Four of these posts in each sweeper robot join its deck to a top rail 615 mm above, and hold the battery packs against sliding out sideways. From the deck's upper face, a pack's screws enter at heights of 105 and 295 mm, each in a threaded steel boss 12 mm in diameter that crosses the post from its outer to its inner face; a hard knock of three times gravity pulls each screw outward with 390 N. The posts are welded into the frame and live in damp and road dust, and 800 are needed a year.

A post that is welded at both ends and loaded from the side wants a closed section. I use 30 × 30 × 3 mm square tube in S235, cut to 615 mm with plain square ends, so it needs only a saw and a drill before welding.

The highest bending moment is at the upper screw. The lower end takes 526 N and the upper end 254 N, which gives 254 × 0.32 = 81 N m. The 12 mm holes weaken the two walls that work hardest. Even without counting the welded boss, and with the tube's corners rounded to 4 mm outside, about 1,600 mm³ of section modulus remains, and the stress is 51 MPa.

Each hole passes through both walls, at 105 and 295 mm from the lower end. A boss can then be welded at both faces, so the screw's pull does not dent one thin wall.

The part in CadQuery (millimetres):

```python
"""Upright. Drilled for the bosses that a pack is screwed to. Drawn lying along x, with the end that stands on the deck at x = 0."""

import cadquery as cq

RAIL = 40
POST = 30
POST_WALL = 3
RAIL_Z = 317
DECK_T = 8
BOSS_D = 12
DECK_Z = RAIL_Z + RAIL / 2 + DECK_T
TOP_Z = 960
PACK_SCREW_ZS = (450, 640)


def tube(w, h, wall, length):
    """Rectangular tube along x from 0."""
    outer = cq.Workplane("YZ").rect(w, h).extrude(length).edges("|X").fillet(wall + 1)
    bore = (
        cq.Workplane("YZ")
        .rect(w - 2 * wall, h - 2 * wall)
        .extrude(length)
        .edges("|X")
        .fillet(1)
    )
    return outer.cut(bore)


def light_tube(length):
    return tube(POST, POST, POST_WALL, length)


def make_rear_upright():
    return light_tube(TOP_Z - DECK_Z)


body = make_rear_upright()
less = (
    cq.Workplane("XZ")
    .pushPoints([(z - DECK_Z, 0) for z in PACK_SCREW_ZS])
    .circle(BOSS_D / 2)
    .extrude(POST, both=True)
)

result = body.cut(less)
```
